Each of ten heating chambers is closed at the top by a plate that carries a shaft guide and two electrical sockets. Its cover must come off without unplugging anything inside. Take the shaft's axis as origin, y toward the operator.

- The chamber's base carries the plate on a 6 mm thick, 58 mm wide end face, centred at y = -27, with M3 threads at x = ±24.5.
- Guide: a 13 mm pilot, 1.3 mm long, on the axis, clamped by a nut 18 mm across flats.
- Two panel sockets with M16 thread and 19 mm hexagons, placed as you like behind the guide.
- Cover: 58 mm wide outside, of 0.76 mm sheet, its front's inner face at y = 34.8. A lip lies on the plate and takes one M3 screw at (0, 28).

Chambers sit at 62 mm pitch. The loads are plugging by hand and a fan's warm air. Annual need: 120.

The loads are small and everything lies in one plane, so a flat laser-cut plate is enough: 304 stainless, 1.52 mm thick, which neither rusts nor needs a coating. The guide's 1.3 mm pilot stays just below the far face, so its nut clamps the sheet and not the pilot.

At 56 mm wide, the plate fits inside the 58 mm cover. It runs from y = -31, just past the base, to y = 33, which leaves 1.8 mm for the cover's bend.

The sockets decide the layout. Corner to corner, their hexagons and the guide's nut need 11.0 + 10.4 = 21.4 mm between centres. At (±18, -12) they have 21.6 mm, and the hexagons stay within the chamber's width. Under the plate, the sockets' nuts also lie between the cover's walls, whose inner faces are at x = ±28.2. A nut's corner would reach 29.0 and foul the wall; a flat reaches only 27.5. So each nut must be tightened with a flat facing the wall, before the cover goes on.

The holes are 13.1 mm for the guide, 16.2 mm for the sockets and 3.4 mm for the base's screws. The cover's M3 thread is tapped straight into the sheet; three turns hold a light cover.

CAD program (CadQuery, mm):

```python
"""Socket plate. The origin is the middle of its lower face, 1 mm from the shaft's axis toward the operator."""

import cadquery as cq

SIDES = (-1, 1)
CLEARANCE = {2.5: 2.9, 3: 3.4, 4: 4.5, 5: 5.5, 6: 6.6, 8: 9}
P = 45
ARM_END = 160
BASE_T = 6
BASE_BOSS = 13
SPACER_L = 8
HOT_D = 32
SHIELD_SCREW_AT = 28
END_W, END_SPAN, END_T, END_SCREW_AT = 56, (-31, 33), 1.52, 24.5
BASE_Y = ARM_END + P + BASE_BOSS + BASE_T
LANE_Y = BASE_Y + SPACER_L + HOT_D / 2
SOCKET_AT, SOCKET_D = (18, -12), 16  # signals to the left, heaters to the right
GUIDE_PILOT = (13, 1.3)

END_MIDDLE = sum(END_SPAN) / 2
END_SCREWS = [(x * END_SCREW_AT, BASE_Y - BASE_T / 2 - LANE_Y) for x in SIDES]
SOCKETS = [(x * SOCKET_AT[0], SOCKET_AT[1]) for x in SIDES]

plate = (
    cq.Workplane("XY")
    .box(END_W, END_SPAN[1] - END_SPAN[0], END_T, centered=(True, True, False))
    .edges("|Z")
    .fillet(2)
)

# holes are placed from the shaft's axis
result = (
    plate.faces(">Z")
    .workplane(origin=(0, -END_MIDDLE, 0))
    .pushPoints([(0, 0)])
    .hole(GUIDE_PILOT[0] + 0.1)
    .pushPoints(END_SCREWS)
    .hole(CLEARANCE[3])
    .pushPoints(SOCKETS)
    .hole(SOCKET_D + 0.2)  # for the sockets' M16 threads
    .pushPoints([(0, SHIELD_SCREW_AT)])
    .hole(3)  # tapped M3
)
```
